- Job: carry a 20 kg bicycle out from a wall hinge, and fold up when empty.
- Datum: the hinge axis, a 9.5 mm sleeve across the arm. Washers leave 26 mm of width for the arm.
- The wall plate's front face is 31.2 mm behind the axis. The arm swings up 88° from 2.5° above level.
- Near upright it must sink 6 mm along its own length, over the sleeve.
- A 6 mm cross pin sits 11 mm behind the axis.
- A stop block, 24 mm wide, joins the tail 30.5 mm behind the axis, its top 1.4 mm above the centre line. It takes 2.3 kN.
- At 248 mm in front, a bush enters: 21.8 mm in diameter, 48 mm deep, with a 25.4 mm square flange. It passes on 27 N m of twist. A 5 mm upright pin crosses both, 40 mm behind the flange.
- Moment at the hinge: 71 N m; force there: 2.5 kN.
- Indoors; 20,000 a year; light and cheap.

Stock welded square tube, 25.4 × 1.5 mm in S355, fits the width, matches the bush's flange and takes its spigot with 0.3 mm to spare all round. It is sawn, milled and drilled.

At the hinge 71 N m gives about 70 MPa. The slot there is 9.8 mm wide and lets the arm travel 6 mm. The sleeve bears on its two walls with 2,500 / (2 × 1.5 × 9.5), or nearly 90 MPa.

The tail ends 30.5 mm behind the hinge. Its upper corner would swing at a radius of 33 mm and hit the plate at 31.2 mm, so the top is cut back from 17 mm behind the hinge down to the block's top. This also opens the tail for fitting small parts.

Two 8 mm holes near the mouth take plug welds to the bush. The 5 mm pin's hole is drilled with the bush in, so that both line up.

The tail is the weak spot: I estimate local peaks near yield around the pin's hole and the block, to be tested.

The part in CadQuery (millimetres):

```python
"""Arm."""

from math import radians, sin
import cadquery as cq

PLATE_T = 4.76
PIVOT_X = 36
RISE, DROP = 2.5, 6
PIN_BEHIND = 11
ARM_W, ARM_CORNER, ARM_MOUTH = 25.4, 2.5, 248
ARM_WALL, ARM_SLOT, PIN_HOLE = 1.5, 9.8, 6.2
ARM_TAIL, TAIL_TOP = 30.5, 17  # cut back above, to swing past the wall plate
BLOCK_TOP = (PIVOT_X - PLATE_T) * sin(radians(RISE))
PLUG_HOLE, PLUG_X = 8, -22  # from the mouth, above and below: filled by the bush's plug welds
STOP_D = 5
STOP_BEHIND = 40
STOP_X = ARM_MOUTH - STOP_BEHIND

bore = (
    cq.Workplane("YZ", origin=(-ARM_TAIL, 0, 0))
    .rect(ARM_W - 2 * ARM_WALL, ARM_W - 2 * ARM_WALL)
    .extrude(ARM_TAIL + ARM_MOUTH)
    .edges("|X")
    .fillet(ARM_CORNER - ARM_WALL)
)
arm = (
    cq.Workplane("YZ", origin=(-ARM_TAIL, 0, 0))
    .rect(ARM_W, ARM_W)
    .extrude(ARM_TAIL + ARM_MOUTH)
    .edges("|X")
    .fillet(ARM_CORNER)
    .cut(bore)
)

tail = (
    cq.Workplane("XZ")
    .polyline([(-ARM_TAIL, BLOCK_TOP), (-TAIL_TOP, ARM_W / 2), (-ARM_TAIL, ARM_W / 2)])
    .close()
    .extrude(ARM_W, both=True)
)
slot = (
    cq.Workplane("XZ")
    .center(DROP / 2, 0)
    .slot2D(DROP + ARM_SLOT, ARM_SLOT)
    .extrude(ARM_W, both=True)
)
pin = cq.Workplane("XZ").center(-PIN_BEHIND, 0).circle(PIN_HOLE / 2).extrude(ARM_W, both=True)
plug = cq.Workplane("XY").center(ARM_MOUTH + PLUG_X, 0).circle(PLUG_HOLE / 2).extrude(ARM_W, both=True)
stop = cq.Workplane("XY").center(STOP_X, 0).circle(STOP_D / 2).extrude(ARM_W, both=True)

result = arm.cut(tail).cut(slot).cut(pin).cut(plug).cut(stop)
```
